- Carries a robot's camera head and tilts it by 45° up and down.
- Datum: where the level tilt axis crosses the neck's vertical axis.
- Neck body between the fork's arms: 58 mm wide, its top rounded to 14 mm radius about the tilt axis.
- Left: the servo's horn, 20 mm across, its face 31 mm from the datum, with four M2.5 threads on a 14 mm circle.
- Right: a ball bearing in the neck body, 5 mm bore and 5 wide, its outer face 29 mm from the datum.
- Above: the head shell stands at 29 mm, on a foot 108 × 36, with screw holes 22 mm to each side.
- A USB-C plug, 12 × 6.4, must pass up into the head, 6 mm behind the vertical axis.
- Torque: 2 N·m peak. 100 a year, visible.

The neck body fixes the inside. A gap of 62 leaves 2 mm on each side, and the bridge starts 16 mm above the axis, 2 mm clear of the rounded top at every angle. The 3 mm fillets between bridge and arms still clear the ends of that top by 1.6 mm.

Each arm is 21 mm thick. On the right that gives a 5 mm pin a long seat: 21 in the arm, 2 across the gap and 5 in the bearing, so a 28 mm pin ends flush. An M4 set screw from behind holds it. On the left, four screws go through 8 mm to the horn, their heads sunk in deep counterbores.

The bridge is 13 thick and 104 × 34, just inside the shell's foot. Two screws pass up through it into the shell. A 14 mm hole lets the plug through, whose diagonal is 13.6.

All this is reached by a mill from a few sides, so it is cut from a 6061-T6 block and painted.

CAD program (CadQuery, mm):

```python
"""Neck fork, where it stands in the robot: z = 0 is the floor and the tilt axis lies at z = 1437. x and y run from the neck's vertical axis, x to the robot's left and y to its rear."""

import cadquery as cq

CLEARANCE = {2: 2.4, 2.5: 2.9, 3: 3.4, 4: 4.5, 5: 5.5, 6: 6.6, 8: 9}
COUNTERBORE = {2: 4.6, 2.5: 5.2, 3: 6.2, 4: 8, 5: 9.5, 6: 11}
TILT_Z = 1437
TILT_BEARING = (5, 16, 5)
SERVO_PCD = 14
FORK_HALF, FORK_GAP, FORK_R, FORK_DEPTH, FORK_ROOT = 52, 31, 13, 17, 3
FORK_Z = (1453, 1466)
FORK_SCREWS = [(-22, 0), (22, 0)]
NECK_CABLE_D, NECK_CABLE_AT = 14, [(0, 6)]  # passes a USB-C plug

ARM = FORK_HALF - FORK_GAP
BRIDGE = FORK_Z[1] - FORK_Z[0]
AXLE_SCREW_X = -(FORK_HALF + FORK_GAP) / 2  # where its tip meets the tilt axle

side = (
    cq.Workplane("YZ")
    .moveTo(FORK_R, TILT_Z)
    .lineTo(FORK_DEPTH, FORK_Z[0] - FORK_ROOT)
    .lineTo(FORK_DEPTH, FORK_Z[1])
    .lineTo(-FORK_DEPTH, FORK_Z[1])
    .lineTo(-FORK_DEPTH, FORK_Z[0] - FORK_ROOT)
    .lineTo(-FORK_R, TILT_Z)
    .threePointArc((0, TILT_Z - FORK_R), (FORK_R, TILT_Z))
    .close()
    .extrude(FORK_HALF, both=True)
)
gap = (
    cq.Workplane("XY", origin=(0, 0, 1400))
    .box(2 * FORK_GAP, 60, FORK_Z[0] - 1400, centered=(True, True, False))
    .edges("|Y and >Z")
    .fillet(FORK_ROOT)
)
part = side.cut(gap)

# Servo horn screws, their heads in the outside of the arm
part = (
    part.copyWorkplane(cq.Workplane("YZ", origin=(FORK_HALF, 0, TILT_Z)))
    .polarArray(SERVO_PCD / 2, 0, 360, 4)
    .cboreHole(CLEARANCE[2.5], COUNTERBORE[2.5], ARM - 8, depth=ARM)
)

# Tilt axle and the screw that holds it
part = (
    part.copyWorkplane(cq.Workplane(cq.Plane((-FORK_HALF, 0, TILT_Z), (0, 1, 0), (-1, 0, 0))))
    .pushPoints([(0, 0)])
    .hole(TILT_BEARING[0], ARM)
)
part = (
    part.copyWorkplane(cq.Workplane("ZX", origin=(AXLE_SCREW_X, FORK_DEPTH, TILT_Z)))
    .pushPoints([(0, 0)])
    .hole(4, FORK_DEPTH)
)

# Screws up through the bridge, their heads below
part = (
    part.copyWorkplane(cq.Workplane(cq.Plane((0, 0, FORK_Z[0]), (1, 0, 0), (0, 0, -1))))
    .pushPoints(FORK_SCREWS)
    .cboreHole(CLEARANCE[3], COUNTERBORE[3], BRIDGE - 3, depth=BRIDGE)
)

# Neck cable
part = (
    part.copyWorkplane(cq.Workplane("XY", origin=(0, 0, FORK_Z[1])))
    .pushPoints(NECK_CABLE_AT)
    .hole(NECK_CABLE_D, BRIDGE)
)

result = part
```
